Lazy tongs keep a hoist's hook from spinning while straps carry its load, and this link, used in pairs either side of a single inner link, forms their top and bottom ends. One end turns on a bronze sleeve of 11.94 mm at the middle pivot, the other is clamped by an M8 bolt against the end of a sleeve 256 mm away, and at the turning end 5.5 mm of the sleeve's length is left for the link and a 1 mm shim. It swings from nearly level to 77 degrees, sees only the tongs' own weight and a hand's turning moment of up to 14 N m shared through the tongs, works unlubricated in damp air, and is needed 120 times a year.

The link has one running end and one clamped end, so its holes differ. The running hole is cut small, then opened and reamed to 12 in a jig, which gives 0.06 on the sleeve; slack here adds up over the tongs and lets the hook twist. The bolt end needs only a laser-cut 8.4.

Plate 4 thick leaves 0.5 of side play beside the shim. I use S355, laser-cut, since the outline is flat and 120 a year pays for no die.

The ends are rounded to 16, leaving 10 mm of steel round the larger hole. The flanks widen to 38 at 85 mm from the running end. Edges are tumbled, and the running hole is masked when the link is powder coated.

The model, in CadQuery:

```python
"""Outer half link."""

from math import asin, cos, degrees, radians, sin
import cadquery as cq

LINK_L = 256
LINK_T = 4
LINK_END_R = 16
LINK_WAIST_R = 19
LINK_WAIST = 85
PIN_D = 12
LINK_BOLT_HOLE = 8.4


def polar(x, r, angle):
    """The point at an angle on a circle of radius r about (x, 0)."""
    return x + r * cos(radians(angle)), r * sin(radians(angle))


holes = [(0, PIN_D), (LINK_L, LINK_BOLT_HOLE)]
waist = LINK_WAIST

# directions from the circle centres to the ends of the upper straight flanks
left = 90 + degrees(asin((LINK_WAIST_R - LINK_END_R) / waist))
right = 90 - degrees(asin((LINK_WAIST_R - LINK_END_R) / (LINK_L - waist)))

result = (
    cq.Workplane("XY")
    .moveTo(*polar(0, LINK_END_R, left))
    .lineTo(*polar(waist, LINK_WAIST_R, left))
    .threePointArc((waist, LINK_WAIST_R), polar(waist, LINK_WAIST_R, right))
    .lineTo(*polar(LINK_L, LINK_END_R, right))
    .threePointArc((LINK_L + LINK_END_R, 0), polar(LINK_L, LINK_END_R, -right))
    .lineTo(*polar(waist, LINK_WAIST_R, -right))
    .threePointArc((waist, -LINK_WAIST_R), polar(waist, LINK_WAIST_R, -left))
    .lineTo(*polar(0, LINK_END_R, -left))
    .threePointArc((-LINK_END_R, 0), polar(0, LINK_END_R, left))
    .close()
    .extrude(LINK_T)
)
for x, d in holes:
    result = result.cut(cq.Workplane("XY").center(x, 0).circle(d / 2).extrude(LINK_T))
```
